We need the uncut blade of a car key, 300,000 a year. A locksmith later cuts both edges.

Take x = 0 where it leaves the plastic head, y from its axis. The keyway wants 8.2 x 2.2 mm. On the upper face, everything beyond y = 2 is 0.8 deep. A groove 0.6 deep has its steep wall at y = -1.3, a floor 0.8 wide and a far flank at 35° to the face. The lower face is the same after half a turn about the axis. Full depth is needed from x = 15 to the tip; free length is 42 to 47. The tip must lift sprung wafers.

The head is moulded round the root on two locating pins. Its plastic ends at x = -8.6 and is 20 wide at x = -4. A 2 mm screw, pilot 1.8, passes through it at x = -5.4, y = 0.

Loads: 1 N m in the lock; 3 N m and 200 N of pull at the root. Our mills have one spindle.

Nickel silver suits a blade that is cut after delivery: it has no plating to lose and does not rust. It is blanked from 2.2 mm strip, milled and tumbled.

The root spreads to 16.4 mm, so its shoulders take the pull and its width the torque. A 4.6 mm fork leaves 1.4 mm of plastic on each side of the screw's pilot. Two 1.8 mm holes take the mould's pins, and the root's corners have 0.8 radii.

A 40 mm disc cutter mills one face, then the other. The grooves run out on its radius, from full depth at x = 12.8 to nothing at about x = 7, which leaves a plain neck for the mould to shut on.

The V tip has a 60° point rounded to R1.7 and bevelled faces. It ends at 44.4 mm.

The weak place is the 1.06 mm web between groove and opposite step. I estimate first yield at 1.6 N m uncut, so cut blades must be tested at 1 N m.

CAD program (FreeCAD, mm):

```python
"""Blade."""

from math import radians, tan

import FreeCAD as App
import Part
from FreeCAD import Vector

BLADE_W, SHANK_L, TIP_ANGLE, TIP_R = 8.2, 39, 30, 1.7
BLADE_T = 2.2
STEP_DEPTH = 0.8
GROOVE_DEPTH = 0.6
TIP_X = SHANK_L + BLADE_W / 2 / tan(radians(TIP_ANGLE)) - TIP_R
TIP_BEVEL_L, TIP_BEVEL, BLADE_EDGE_R = 1.5, 0.3, 0.25
CUTTER_D, RUNOUT_X = 40, 12.8
STEP_Y, GROOVE_Y, GROOVE_FLOOR, FLANK_ANGLE = 2, -1.3, 0.8, 55
ROOT, ROOT_R = [(-1.8, BLADE_W / 2), (-1.8, 6), (-4.2, 8.2), (-7.5, 8.2), (-7.5, 2.3), (-3, 2.3)], 0.8  # forked root
ROOT_HOLES, ROOT_HOLE_D = [(-4.8, 5), (-4.8, -5)], 1.8  # for the mould's pins, which also core the nose
NOSE_X = -8.6


def polygon_face(points):
    return Part.Face(Part.makePolygon(points + points[:1]))


def blade_blank():
    half = [(SHANK_L, BLADE_W / 2), *ROOT]
    outline = [(TIP_X + TIP_R, 0), *half, *[(x, -y) for x, y in half[::-1]]]
    blank = polygon_face([Vector(x, y, -BLADE_T / 2) for x, y in outline]).extrude(Vector(0, 0, BLADE_T))
    tip = max(blank.Edges, key=lambda e: e.CenterOfMass.x)
    blank = blank.makeFillet(TIP_R, [tip])
    corners = [e for e in blank.Edges
               if e.BoundBox.ZLength > BLADE_T / 2 and NOSE_X < e.CenterOfMass.x < 0]
    return blank.makeFillet(ROOT_R, corners)


face = BLADE_T / 2
cutters = []
for y, width, depth, flank in ((STEP_Y, BLADE_W / 2, STEP_DEPTH, 0), (GROOVE_Y, GROOVE_FLOOR, GROOVE_DEPTH, 0),
                               (GROOVE_Y + GROOVE_FLOOR, 2 * GROOVE_DEPTH, GROOVE_DEPTH, 90 - FLANK_ANGLE)):
    arbor = face - depth + CUTTER_D / 2
    floor = face - depth
    section = polygon_face([
        Vector(RUNOUT_X, y, floor),
        Vector(RUNOUT_X, y + width, floor + width * tan(radians(flank))),
        Vector(RUNOUT_X, y + width, arbor),
        Vector(RUNOUT_X, y, arbor),
    ])
    cutters.append(section.extrude(Vector(2 * (TIP_X - RUNOUT_X), 0, 0)))
    # each groove runs out on the cutter's radius
    cutters.append(section.revolve(Vector(RUNOUT_X, y, arbor), Vector(0, 1, 0), 90))

cutters.append(polygon_face([
    Vector(TIP_X - TIP_BEVEL_L, BLADE_W / 2, face),
    Vector(TIP_X + TIP_BEVEL_L, BLADE_W / 2, face - 2 * TIP_BEVEL),
    Vector(TIP_X + TIP_BEVEL_L, BLADE_W / 2, face),
]).extrude(Vector(0, -BLADE_W, 0)))
cuts = cutters[0].multiFuse(cutters[1:]).removeSplitter()

blade = blade_blank()
top = max(blade.Faces, key=lambda f: f.CenterOfMass.z)
blade = blade.makeFillet(BLADE_EDGE_R, top.Edges)  # the die rolls this edge over
for x, y in ROOT_HOLES:
    blade = blade.cut(Part.makeCylinder(ROOT_HOLE_D / 2, 2 * BLADE_T, Vector(x, y, -BLADE_T)))
blade = blade.cut(cuts)
blade = blade.cut(cuts.rotated(Vector(0, 0, 0), Vector(1, 0, 0), 180))  # the back is the same after half a turn

result = blade.removeSplitter()
Part.show(result)
```
